Each removable wing of a 150 kg drone slides on to a round spar, and a straight dowel parallel to the spar, 148 mm ahead of it, stops the wing from pitching. Measured outboard from the mouth of an aluminium fork on the hull, which can take the dowel 23 mm deep, it is bonded through a plywood plate from 5 to 17 mm and three ribs that end at 241 mm, and the removable wing's root rib slides over it from 242 to 254 mm. In a 3.8 g pull-up 2 kN passes from the fork into the plywood plate; all holes are bored to suit the dowel, up to 14 mm, the wing comes off often in salt air, and we need 48 a year.

The bending is worst at the plywood plate, just outside the fork. From the middle of one to the middle of the other is 22.6 mm, so 2 kN gives at most 45 N m.

A 12 mm bar has a section modulus of 170 mm³, hence 267 MPa. 7075-T6 bears about 480. A 10 mm bar would see 460 MPa, with nothing in hand. Steel would do the same job at almost three times the mass.

The length is 299 mm: 22.5 in the fork, 254 to the far side of the wing's rib, and about 23 beyond it. That overhang lets the wing find the dowel before it is home. Both ends have a 2 mm chamfer, so that the fork and the wing's rib slide on by hand.

There are no shoulders or threads, because glue in the fixed ribs holds it. It is stock bar, sawn, chamfered and then anodised.

Bare 7075-T6 pits in salt air: the pits would make the wing's rib stick, and could start a crack where the bending is worst. So before it is glued in, it is anodised and sealed, about 0.02 mm thick, which adds no more than that to its diameter. Glue grips a sealed surface poorly, so the length between the fork and the wing's rib is then rubbed dull with fine abrasive, not through the layer, and wiped clean. The end in the fork is greased once, as it goes in, because it can't be reached later; the wing's end is kept greased.

CAD program (CadQuery, mm):

```python
"""Dowel, on Z: its end in the fork lies on z = 0, the fork's mouth at z = 22.5, and Z points outboard."""

import cadquery as cq

TUBE_LEAD = 1
DOWEL_D = 12
DOWEL_Y = (326, 625)  # its two ends, measured along the wing from the middle of the drone


def make_dowel():
    """Anodised and sealed once it is chamfered, then rubbed dull where it is glued"""
    return (
        cq.Workplane("XY")
        .circle(DOWEL_D / 2)
        .extrude(DOWEL_Y[1] - DOWEL_Y[0])
        .edges("%CIRCLE")
        .chamfer(2 * TUBE_LEAD)
    )


result = make_dowel()
```
